- Sits between the two taper roller bearings of a forklift's load wheel, on a fixed axle, and sets their end play.
- Datum: the middle between the bearings.
- Axle: diameter 49.98.
- The outer rings seat on hub shoulders 13 mm to each side. The inner rings' near faces lie 1.75 mm beyond those shoulders, and are flat from 50 to 59.8 mm in diameter.
- The hub's bore between the shoulders is 80 mm.
- A nut clamps both inner rings against this part; allow 40 kN.
- Wanted end play: 0.03 to 0.08 mm.
- It stands still, in grease.
- 400 a year.

With a solid stop between the inner rings, the nut can be pulled tight and the end play no longer depends on the fitter's feel. The length does that job: 26 between the shoulders plus twice 1.75 gives 29.5 mm, at which the bearings have no play at all. A longer spacer gives play and facing only shortens it, so one turned to 29.5 would be 0.03 to 0.08 too short, and facing it would preload the bearings. It is therefore turned to 30.5 mm, 0.5 more at each end, and drawn at that length. Each spacer is then faced to the length measured with its own hub and bearings, 29.53 to 29.58 at nominal sizes, to leave 0.03 to 0.08 of play.

The outside is 59 mm, just inside the flat of the bearing faces, so it presses on the whole ring and stays clear of the cages. The bore is 50.4, which slides over the axle by hand.

That leaves a section of 739 mm², and 40 kN makes 54 N/mm². Plain S355 is ample. It is turned from tube, as most of a solid bar would end up as chips, and left bare, since it lives in grease and a coating would upset the length.

The model, in CadQuery:

```python
"""Bearing spacer. The nut clamps both cones against it. It is drawn as turned, and then faced to leave the hub 0.03 to 0.08 of end play.
z runs along the axle; the middle between the bearings lies at z = 52."""

import cadquery as cq

HUB_SEATS = (39, 65)
TAPER_BORE = 50  # bore
TAPER_T = 21.75  # width in all, back to back
TAPER_B = 20  # width of the inner ring
FACING = 0.5  # stock on each end, beyond the length that leaves no play

BEARING_BACKS = (HUB_SEATS[0] - TAPER_T, HUB_SEATS[1] + TAPER_T)
bore = TAPER_BORE + 0.4
outside = 59
start = BEARING_BACKS[0] + TAPER_B - FACING
end = BEARING_BACKS[1] - TAPER_B + FACING

result = (
    cq.Workplane("XY", origin=(0, 0, start))
    .circle(outside / 2)
    .circle(bore / 2)
    .extrude(end - start)
)
```
